Two of these cranks turn with a breaker's main shaft. Each takes the pull of an opening spring and stops the shaft at the end of opening. Positions are (rearward, up) in mm from the shaft's axis, contacts open.

- Steel shaft, diameter 20; the crank is fixed to it for good.
- A bearing's end face lies 0.2 mm beside the crank's inner face, so nothing may stand out there round the shaft.
- The spring hangs on a stud with a 6 mm press-fit spigot, 4 mm long, at (-29.4, 15.0). It pulls upward with 39 N, and with 126 N after the shaft has turned 58° to closed.
- A rubber buffer 15 mm across stops the crank. Its face is 9.6 mm behind the axis, 29.9 mm up.
- A flat wall stands 17 mm behind the axis.
- 8,000 operations; greased, indoors.
- Needed: 40,000 a year.

Joining it to the shaft for good means welding, so I choose mild steel, blanked from 5 mm plate. The fillet goes on the outer side only, which leaves the face beside the bearing flat.

The outline is a taut line round three circles: a hub of 15 mm radius, and 7 mm at both the stud and the heel. The hub leaves a 5 mm ring round the bore for the weld and clears the wall by 2 mm. The heel's centre is 30 mm from the axis, and its circle just reaches the buffer's face. A plain taut line from hub to heel would run past that face: 24 mm up it would lie 10.8 mm behind the axis, 1.2 mm inside the buffer, and strike the buffer's lower rim over 3° before the shaft is fully open. So a hollow of 2 mm radius, its centre 13 mm up, draws the line in beside the hub. From there to the heel the edge runs upright, 9.6 mm behind the axis. It lands flat on the buffer, and the ring round the bore keeps its 5 mm. The plate stays solid between heel and stud, so the landing blow and the spring's pull meet in one web. At 126 N, bending in the plate's plane gives only a few MPa.

The stud's rim is 4 mm, less than the plate's thickness, so that hole is drilled and reamed after blanking instead of pierced. Zinc plating follows welding.

The model, in build123d:

```python
"""Spring crank. Its arm takes an opening spring; its heel lands on the buffer."""

from math import acos, atan2, cos, degrees, dist, radians, sin
from build123d import *

def polar(start, length, angle):
    return (start[0] + length * cos(radians(angle)), start[1] + length * sin(radians(angle)))


def heading(start, end):
    return degrees(atan2(end[1] - start[1], end[0] - start[0]))


SHAFT = (118, 215)
SHAFT_D = 20
CRANK_T = 5
OPENING_ANGLE = 153
OPENING_PIN = polar(SHAFT, 33, OPENING_ANGLE)
STOP_HEEL, HEEL_R = polar(SHAFT, 30, 85), 7
HOLLOW_R = 2
HEEL_HOLLOW = (STOP_HEEL[0] + HEEL_R + HOLLOW_R, SHAFT[1] + 13)  # from here the edge runs upright to the heel, and lands flat on the buffer
STUD_D = 6


def flat(pivot, z=0):
    """The plane of a flat piece that is drawn in the mechanism's points, with its origin at its pivot."""
    return Plane(origin=(-pivot[0], -pivot[1], z), x_dir=(1, 0, 0), z_dir=(0, 0, 1))


def discs(plane, d, *centres):
    with BuildSketch(plane) as sketch:
        with Locations(*[(u, sum(plane.y_dir) * v) for u, v in centres or [(0, 0)]]):
            Circle(d / 2)
    return sketch.sketch


def outline(plane, *corners):
    """A taut line, anticlockwise, round corners (u, v) and circles (u, v, radius); a negative radius is hollow."""
    up = round(sum(plane.y_dir))
    eyes = [((c[0], up * c[1]), c[2] if len(c) > 2 else 0) for c in corners][::up]
    pairs = list(zip(eyes, eyes[1:] + eyes[:1]))
    normals = [heading(a, b) - degrees(acos((ra - rb) / dist(a, b))) for (a, ra), (b, rb) in pairs]
    with BuildSketch(plane) as sketch:
        with BuildLine():
            for ((a, ra), (b, rb)), normal, following in zip(pairs, normals, normals[1:] + normals[:1]):
                Line(polar(a, ra, normal), polar(b, rb, normal))
                if rb:
                    bend = (following - normal) % 360 if rb > 0 else -((normal - following) % 360)
                    ThreePointArc(polar(b, rb, normal), polar(b, rb, normal + bend / 2), polar(b, rb, following))
        make_face()
    return sketch.sketch


plane = flat(SHAFT)
with BuildPart() as crank:
    extrude(outline(plane, (*SHAFT, 15), (*HEEL_HOLLOW, -HOLLOW_R), (*STOP_HEEL, HEEL_R), (*OPENING_PIN, HEEL_R)), CRANK_T)
    extrude(discs(plane, SHAFT_D, SHAFT) + discs(plane, STUD_D, OPENING_PIN), CRANK_T, mode=Mode.SUBTRACT)

result = crank.part
```
